- Function: drives the steering gear of a robot's wheel from a gearmotor, at 3:1.
- Mating gear: 60 teeth, module 1.5, 20 degree pressure angle, 12 mm wide; its axis is 60 mm away.
- Datum: the motor's mounting face. The gear's teeth lie 22 to 34 mm below it.
- Motor shaft: 14 mm in diameter, ending 35 mm below the face, with a 5 × 5 × 20 mm key centred at 22 mm.
- The gear case's roof ends 9 mm below the face. Motor and pinion go in together through a 40 mm hole in it.
- Torque: 8 N m rated and 20 N m peak, in both directions. The pinion must not creep along the shaft.
- Greased, in a closed case.
- 96 a year.

The ratio and the 60 mm centre distance fix 20 teeth of module 1.5. That is above the 17 at which 20 degree teeth begin to be undercut. The tip diameter of 33 mm passes the 40 mm hole.

At peak, 20 N m on the 15 mm pitch radius is 1,333 N. Over the gear's 12 mm width the tooth root sees about 1,333 / (12 × 1.5 × 0.32) = 230 MPa, so I choose 42CrMo4. The blank is turned, broached for the key, drilled, hobbed and blackened.

The teeth are 14 mm wide, 1 mm more than the gear at each end, so small height errors cost no contact. They are thinned by 0.06 mm for backlash.

A 10 mm hub carries an M4 set screw, a quarter turn from the keyway, which stops the pinion from creeping. At 26 mm the hub is just smaller than the 26.25 mm root circle, so the hob runs out over it freely.

CAD program (build123d, mm):

```python
"""Pinion. Its axis is z, which points up; the motor's mounting face is at z = 334."""

import math
from collections import namedtuple
from build123d import *

LEAD_IN = 0.5
PITCH = {2: 0.4, 2.5: 0.45, 3: 0.5, 4: 0.7, 5: 0.8, 6: 1, 8: 1.25}
MODULE = 1.5
PINION_TEETH = 20
BACKLASH = 0.06
GEAR_Z = (300, 312)
MOTOR_SHAFT_D = 14
UP = (0, 0, 1)
Bore = namedtuple("Bore", "at along d depth through thread thread_depth sink ream pitch", defaults=(True, 0, 0, 0, False, 0))


def tapped(at, along, m, length, through=False, pitch=None):
    """A tapped hole; a blind one is drilled two pitches deeper."""
    pitch = pitch or PITCH[m]
    return Bore(Vector(at), Vector(along), round(m - pitch + 0.01, 1 if m > 3 else 2) - (0.01 if m <= 3 else 0), length + (0 if through else 2 * pitch), through, m, length, pitch=pitch)


def outline(points, radius=0, plane=Plane.XY):
    """A face through the points; a third number rounds that corner."""
    face = Face(Wire.make_polygon([Vector(p[0], p[1]) for p in points]))
    for p in points:
        if r := p[2] if len(p) > 2 else radius:
            face = face.fillet_2d(r, [face.vertices().sort_by_distance((p[0], p[1], 0))[0]])
    return plane * face


def section(*points, edge=LEAD_IN):
    """Half the section of a round piece from (diameter, z) points; square outer corners get a lead-in."""
    ps = [Vector(d / 2, z) for d, z in points]
    turn = math.copysign(1, sum(a.cross(b).Z for a, b in zip(ps, ps[1:] + ps[:1])))
    out = []
    for a, p, b in zip(ps[-1:] + ps, ps, ps[1:] + ps[:1]):
        c = min(edge, (a - p).length / 2.5, (b - p).length / 2.5)
        square = abs((p - a).dot(b - p)) < 1e-6 and (p - a).cross(b - p).Z * turn > 0
        out += [p + (a - p).normalized() * c, p + (b - p).normalized() * c] if square and p.X and c >= 0.15 else [p]
    return outline([(p.X, p.Y) for p in out], plane=Plane.XZ)


def steps(z, *runs):
    """The points of a stepped diameter that starts at z; each run is (diameter, the z where it ends)."""
    return [p for (d, end), start in zip(runs, [z] + [r[1] for r in runs]) for p in ((d, start), (d, end))]


def turn(outside, inside=None, edge=LEAD_IN):
    """Revolves what lies between two lines of (diameter, z) points."""
    revolve(section(*outside, *(inside or [(0, outside[0][1]), (0, outside[-1][1])])[::-1], edge=edge), Axis.Z)


def drill(holes):
    """Cuts the holes, with their threads at the major diameter, drill points and countersinks."""
    tools = []
    for h in holes:
        wall = [(h.sink + 1, -0.5), (h.thread or h.d, (h.sink - (h.thread or h.d)) / 2)] if h.sink else [(h.thread or h.d, 0)]
        if h.through:
            wall += [(h.thread or h.d, h.depth), (0, h.depth)]
        else:
            wall += [(h.thread, h.thread_depth), (h.d, h.thread_depth)] if h.thread else []
            wall += [(h.d, h.depth), (0, h.depth + 0.3 * h.d)]
        tools.append(Plane(h.at, z_dir=h.along) * Solid.revolve(section((0, wall[0][1]), *wall, edge=0), 360, Axis.Z))
    add(tools, mode=Mode.SUBTRACT)


def block(x, y, z, mode=Mode.ADD):
    """A box between the limits given for each axis."""
    add(Solid.make_box(x[1] - x[0], y[1] - y[0], z[1] - z[0], Plane((x[0], y[0], z[0]))), mode=mode)


def level(z, x=0, y=0):
    return Plane((x, y, z))


def teeth(count, plane):
    """The outline of an involute gear of 20 degrees, a tooth on x."""
    pitch, angle = MODULE * count / 2, math.radians(20)
    base, tip, root = pitch * math.cos(angle), pitch + MODULE, pitch - 1.25 * MODULE
    involute = lambda a: math.tan(a) - a
    half = lambda r: (math.pi * MODULE / 2 - BACKLASH) / (2 * pitch) + involute(angle) - involute(math.acos(min(base / r, 1)))
    start, edges = max(base, root), []
    for k in range(count):
        at = lambda r, side: Vector(r, 0).rotate(Axis.Z, 360 * k / count + side * math.degrees(half(r)))
        for side in (-1, 1):
            edges.append(Edge.make_three_point_arc(*(at(r, side) for r in (start, (start + tip) / 2, tip))))
            edges += [Edge.make_line(at(root, side), at(start, side))] if root < start else []
        edges += [Edge.make_line(at(tip, -1), at(tip, 1)), Edge.make_line(at(root, 1), at(root, -1).rotate(Axis.Z, 360 / count))]
    return plane * Face(Wire(edges))


PINION_Z = (GEAR_Z[0] - 1, GEAR_Z[1] + 1, GEAR_Z[1] + 11)


def pinion_blank():
    return steps(PINION_Z[0], (MODULE * (PINION_TEETH + 2), PINION_Z[1]), (26, PINION_Z[2])), steps(PINION_Z[0], (MOTOR_SHAFT_D, PINION_Z[2]))


PINION_KEYWAY = (5, MOTOR_SHAFT_D / 2 + 2.3)


def pinion_holes():
    return [tapped((0, 13, PINION_Z[2] - 5), (0, -1, 0), 4, 7, True)]


blank = pinion_blank()
count = PINION_TEETH
way = PINION_KEYWAY
holes = pinion_holes()

z0, z1 = blank[0][0][1], blank[0][-1][1]
with BuildPart() as part:
    turn(*blank)
    extrude(teeth(count, level(z0)), z1 - z0, dir=UP, mode=Mode.INTERSECT)
    block((0, way[1]), (-way[0] / 2, way[0] / 2), (z0, z1), Mode.SUBTRACT)
    drill(holes)

result = part.part
```
